Somebody in a hurry hits this with a flat hand, and the mower has to stop. It works a magnetic switch under a closed deck. Heights are from the deck, distances from the pivot line, which lies 7.1 mm up.

- Pivot bearings: two open notches, 4.3 mm wide, 13.8 mm either side of the centre line. Posts beside them leave 33 mm between. A washer screwed on top of each post, 9.3 mm up, reaches in to 14 mm from the centre line.
- Switch: 64 mm ahead. A 10 × 4 mm magnet 1 mm above the deck gives it 55 mT; 6.7 mm higher, 13 mT. It closes at 35 and opens at 25.
- Return spring: 35 mm behind, 17 mm outside, 26 mm long when free, about 0.7 N/mm.
- The hood covers everything ahead of the pivot, 17 mm up. Behind it is a V-shaped opening, 70 mm wide at 35 mm. A knob begins at 60 mm.

Allow for a blow of 150 N. Rain and sun, all season. 40,000 a year.

The switch must open when the key goes down, so the magnet has to go up: that makes a rocker. Its arm holds the magnet 64 mm ahead under the hood and its button stands in the opening behind.

A tilt of 6° lifts the magnet by 64 × sin 6° = 6.7 mm, to 13 mT, well under the 25 at which the switch opens. The button's middle sinks under 4 mm. At that tilt its rear edge, 56 mm back and 6 mm up, meets the deck, which takes most of the blow.

The button's top is 21 mm up. That leaves the spring 18.8 mm, so it pushes with about 5 N and holds the magnet's seat down on the deck. The seat has a 1 mm floor and is open above, where the magnet is potted in.

The 4 mm pivot is 32.5 mm long and sits between the posts. The spring pushes it up out of its notches with about 5 × (35 + 64) / 64 = 8 N, so the posts' washers, which reach 2 mm over its ends, hold it down. Walls are 2.2 mm, and two ribs stiffen the arm. Red ASA keeps its colour in the sun, and moulding forms pivot, arm and button in one.

CAD program (CadQuery, mm):

```python
"""Stop key. A rocker. Its spring holds the magnet down on the deck, over the sensor; pressing the key lifts the magnet away.

The origin is on the ground under the mower's drive axle, nose toward -y: the deck is at z = 186 and the pivot line at y = -28."""

import math
import cadquery as cq

SIDES = (1, -1)
DRAFT, SLIGHT = 1.0, 0.6  # on walls; on ribs, bosses and bores
MAGNET_D = 10
DECK_Z = 186
KEY_PLAN, KEY_FOOT_Z, KEY_TOP_Z, KEY_WALL, KEY_Y = [(11, -11), (24, 17), (15, 27)], 192, 207, 2.2, 7
KEY_FLANGE = [(8.4, -101), (12, -21), (22, -17), (30, 4)]  # it runs on under the hood as the magnet's arm
KEY_PIVOT_Y = -28
KEY_PIVOT_Z = KEY_FOOT_Z + KEY_WALL / 2
KEY_PIVOT_D = 4
KEY_MAGNET_Y, KEY_FLOOR, KEY_RIB_X, KEY_RIB_Z = -92, 1, 5, 188
KEY_POSTS = [(s * 20, KEY_PIVOT_Y) for s in SIDES]
KEY_POST_D = 7
KEY_SPRING = dict(wire=1.0, outer=17, coils=3, free=26, fitted=KEY_TOP_Z - KEY_WALL - DECK_Z)


def tan(degrees):
    return math.tan(math.radians(degrees))


def both_sides(half):
    """The corners on +x from nose to tail, and their mirror images on the way back."""
    return list(half) + [(-x, y) for x, y in half[::-1]]


def outset(points, by):
    """An anticlockwise outline with its sides moved outward."""
    out, n = [], len(points)
    for k, corner in enumerate(points):
        p, before, after = cq.Vector(corner), cq.Vector(points[k - 1]), cq.Vector(points[(k + 1) % n])
        a, b = (p - before).normalized(), (after - p).normalized()
        way = (a + b) * (1 / (1 + a.dot(b)))
        out.append((p.x + by * way.y, p.y - by * way.x))
    return out


def rounded(points, radii, z, out=0.0):
    """An anticlockwise polygon with rounded corners at height z, moved outward by out, as a wire."""
    edges, ends, n = [], [], len(points)
    corners = [cq.Vector(x, y, z) for x, y in outset(points, out)]
    for k, r in enumerate(radii if isinstance(radii, (list, tuple)) else [radii] * n):
        p = corners[k]
        a, b = (corners[k - 1] - p).normalized(), (corners[(k + 1) % n] - p).normalized()
        half = a.getAngle(b) / 2
        r = max(r + out * math.copysign(1, b.cross(a).z), 0.3) if r else 0
        run = r / math.tan(half)
        ends.append((p + a * run, p + (a + b).normalized() * (r / math.sin(half) - r) if r else p, p + b * run, r))
    for k, (start, middle, end, r) in enumerate(ends):
        if r:
            edges.append(cq.Edge.makeThreePointArc(start, middle, end))
        edges.append(cq.Edge.makeLine(end, ends[(k + 1) % n][0]))
    return cq.Wire.assembleEdges(edges)


def prism(points, radii, z0, z1, draft=DRAFT, out=0.0):
    """A rounded polygon at z0, drawn to z1 with draft; it widens if the draft is negative."""
    wires = [rounded(points, radii, z0, out), rounded(points, radii, z1, out - abs(z1 - z0) * tan(draft))]
    return cq.Workplane(obj=cq.Solid.makeLoft(wires, True))


def peg(at, d, height, draft):
    """An upright boss or hole of diameter d at its start."""
    return cq.Workplane(obj=cq.Solid.makeCone(d / 2, d / 2 - height * tan(draft), height, cq.Vector(*at), cq.Vector(0, 0, 1)))


def rib(a, b, z_tip, z_root, t, tip_b=None, draft=SLIGHT):
    """An upright rib from a to b, t thick at its tip; a gusset if the tip is shorter than the root."""
    across = cq.Vector(a[1] - b[1], b[0] - a[0]).normalized()
    wires = []
    for end, z, half in ((tip_b or b, z_tip, t / 2), (b, z_root, t / 2 + abs(z_root - z_tip) * tan(draft))):
        p, q = cq.Vector(*a, z), cq.Vector(*end, z)
        short = (q - p).normalized() * (abs(z_root - z) * tan(draft))
        p, q = p + short, q - short
        wires.append(cq.Wire.makePolygon([p - across * half, q - across * half, q + across * half, p + across * half], close=True))
    return cq.Workplane(obj=cq.Solid.makeLoft(wires, True))


def key_spring_seat(tip, root):
    """Two crossed ribs inside an end of the key's spring, which hold no water."""
    r = KEY_SPRING["outer"] / 2 - KEY_SPRING["wire"] - 0.3
    arm = rib((-0.5, 0), (r, 0), tip, root, 1.3, tip_b=(r - 0.6, 0))
    seat = arm
    for angle in (90, 180, 270):
        seat = seat.union(arm.rotate((0, 0, 0), (0, 0, 1), angle))
    return seat.translate((0, KEY_Y, 0))


def key_body(out, foot):
    return prism(both_sides(KEY_PLAN), 6, foot, KEY_TOP_Z + out, 6, out + 1.5 + (KEY_FOOT_Z - foot) * tan(6))


foot, under, half = KEY_FOOT_Z, KEY_TOP_Z - KEY_WALL, KEY_POSTS[0][0] - KEY_POST_D / 2 - 0.25
radii = (6, 0, 4, 7)
pivot = cq.Workplane("YZ", origin=(-half, KEY_PIVOT_Y, KEY_PIVOT_Z)).circle(KEY_PIVOT_D / 2).extrude(2 * half)

key = (
    key_body(0, foot)
    .faces(">Z").edges().fillet(2.5)
    .union(prism(both_sides(KEY_FLANGE), radii + radii[::-1], foot, foot + KEY_WALL))
    .cut(key_body(-KEY_WALL, foot - 1))
    .union(key_spring_seat(under - 3, under + 1))
    .union(pivot)
)
for s in SIDES:
    key = key.union(rib((s * KEY_RIB_X, KEY_MAGNET_Y), (s * KEY_RIB_X, KEY_PLAN[0][1]), KEY_RIB_Z, foot + 0.5, 1.6))
key = key.union(peg((0, KEY_MAGNET_Y, DECK_Z), MAGNET_D + 4, foot + 0.5 - DECK_Z, -DRAFT))
key = key.cut(peg((0, KEY_MAGNET_Y, DECK_Z + KEY_FLOOR), MAGNET_D + 0.1, 10, -SLIGHT))  # the magnet is potted in from above

result = key
```
